Two upright walls flank the 400 kg battery of an indoor truck. Measure x from the truck's centre, y back from its front face, z from the floor.

- Room for the wall: x = 460 (battery tray) to 472 (covers and side plate).
- It joins the side plate, whose top is at z = 485, and a bulkhead at y = 405. A front plate ends at y = 12.7, up to z = 485.
- A ledge on its inner face, top at z = 640, carries half the battery.
- A retaining bar, 7.94 thick and 60 high, slides through sideways at y = 21, z = 805. It pushes forward on each wall with up to 1.3 kN.
- Covers fix with M6 screws at y = 60 and 370, z = 530, 750 and 842.5. Their front bend fills the corner up to y = 7.
- 120 a year.

Only 12 mm is free between battery tray and covers, so the wall is one flat piece of 7.94 mm S355, laser-cut. That thickness also takes the six M6 threads directly, without nuts behind.

It runs from y = 12.7 to 405 and from z = 440 to 880. The lowest 45 mm overlaps the side plate, which gives the weld a lap.

The bar passes through a closed window, 1 mm larger than the bar in thickness and height. The strip ahead of the window takes its push. Above z = 760, clear of the front plate, I bring the wall's edge forward to y = 8. That makes the strip 13 mm deep and still clears the covers' bend. As a beam fixed at both ends it sees 1,300 x 61 / 12 / (7.94 x 13² / 6) = 30 MPa.

The part in CadQuery (millimetres):

```python
"""Battery wall. x = 0 is the middle of its thickness, 468 from the truck's centre; y and z are the truck's. The gate is the retaining bar."""

import cadquery as cq

T_LEG = 7.94
T_PLATE = 12.7
RIM_Z = (800, 885)
COVER_SCREWS = [(y, z) for y in (60, 370) for z in (530, 750)]
RIM_SCREWS = [(y, sum(RIM_Z) / 2) for y in (60, 370)]
WALL_Z, WALL_LUG = (440, 880), (8, 760)  # the lug round the gate's window: its front, and where it starts
BULKHEAD_Y = 405
GATE_Y = 21
GATE_Z = (805, 865)
GATE_PLAY = 1


def rect(u0, u1, v0, v1):
    """A plate of the wall's thickness, by its edges in y and z."""
    return (
        cq.Workplane("YZ")
        .center((u0 + u1) / 2, (v0 + v1) / 2)
        .rect(abs(u1 - u0), abs(v1 - v0))
        .extrude(T_LEG / 2, both=True)
    )


def holes(d, *points):
    """Round pins through the wall's thickness, to cut holes with."""
    return cq.Workplane("YZ").pushPoints(points).circle(d / 2).extrude(T_LEG, both=True)


wall = (
    rect(T_PLATE, BULKHEAD_Y, *WALL_Z)
    .union(rect(WALL_LUG[0], T_PLATE, WALL_LUG[1], WALL_Z[1]))
    .cut(rect(GATE_Y, GATE_Y + T_LEG + GATE_PLAY, GATE_Z[0], GATE_Z[1] + GATE_PLAY))
    .cut(holes(6, *COVER_SCREWS, *RIM_SCREWS))
)

result = wall
```
